Two gears of a winch servo turn on this fixed pin, one above the other. Z 0 is the bottom of the blind hole that takes its foot.

- Foot hole: 2.0 mm, in plastic, open at Z 1.85.
- Upper support: a brass bush with a 2.0 mm bore from Z 12.95, closed at Z 14.95.
- Gear bores 2.0 mm. The lower gear, Z 1.85 to 5.7, turns at up to 3,080 rpm. The upper one, Z 5.75 to 12.8, turns at 340 rpm.
- At stall the upper gear presses sideways with 160 N, centred at Z 9.1.
- It is put in by hand and must not be able to work its way out.
- Greased; some damp gets in. 10,000 a year.

Bending decides the material. Between supports 11.1 mm apart, 160 N gives at most 160 × 7.2 × 3.9 / 11.1 = 405 N·mm. A 1.97 mm pin has a section modulus of 0.75 mm³, so the stress is about 540 MPa. Soft stainless would bend. Hardened 420 carries it, gives the gears a hard surface to run on and stands some damp.

The pin is cut from bar, hardened and ground to 1.97 mm, which leaves 0.03 mm of play in the gears and both supports. It therefore slips in by hand.

At 14.8 mm long it has 0.15 mm of end play between the two closed ends. They hold it in, so it needs no groove, head or press fit. A 0.15 mm chamfer at each end helps it into the bores.

The model, in CadQuery:

```python
"""Middle pin."""

import cadquery as cq

DECK = 23.3
PIN_D = 1.97
PIN_TOP = 36.5
MIDDLE_PIN_FOOT = DECK - 1.6

d = PIN_D
long = PIN_TOP - MIDDLE_PIN_FOOT

result = cq.Workplane("XY").circle(d / 2).extrude(long).edges("%CIRCLE").chamfer(0.15)
```
